A drone battery of about 4.7 kg is lifted in and out by hand many times a day and knocks its upper corners on the way, at up to 0.3 m/s. Protect each of its four cut-off corners. The corner faces are nearly upright and 50 mm high below a bevelled top; their edges are rounded by 2 mm, which leaves about 13 mm of flat width. The case is hard plastic; sun and spray reach it. That makes 12,000 pads a year.

The knock carries ½ × 4.7 × 0.3² = 0.21 J. A pad of EPDM, which stands sun and water, can take that in its thickness: with a modulus of about 4 MPa, 14 × 24 mm of 3 mm sheet is squeezed by roughly 1 mm. That is an estimate, to be tried on a real corner.

The 14 mm width covers the whole flat and just reaches the rounded edges, so a slanting knock meets rubber before plastic. The 24 mm height leaves room to place the pad near the top, where the battery leads with its corners as it tilts.

Since the face is flat, the pad can be a plain piece of sheet, cut on a steel-rule die and glued on. Its corners have a 3 mm radius, because square ones would be the first to peel.

CAD program (CadQuery, mm):

```python
"""Battery bumper."""

import cadquery as cq

BUMPER = (14, 24, 3)

result = cq.Workplane("XY").box(*BUMPER, centered=(True, True, False)).edges("|Z").fillet(3)
```
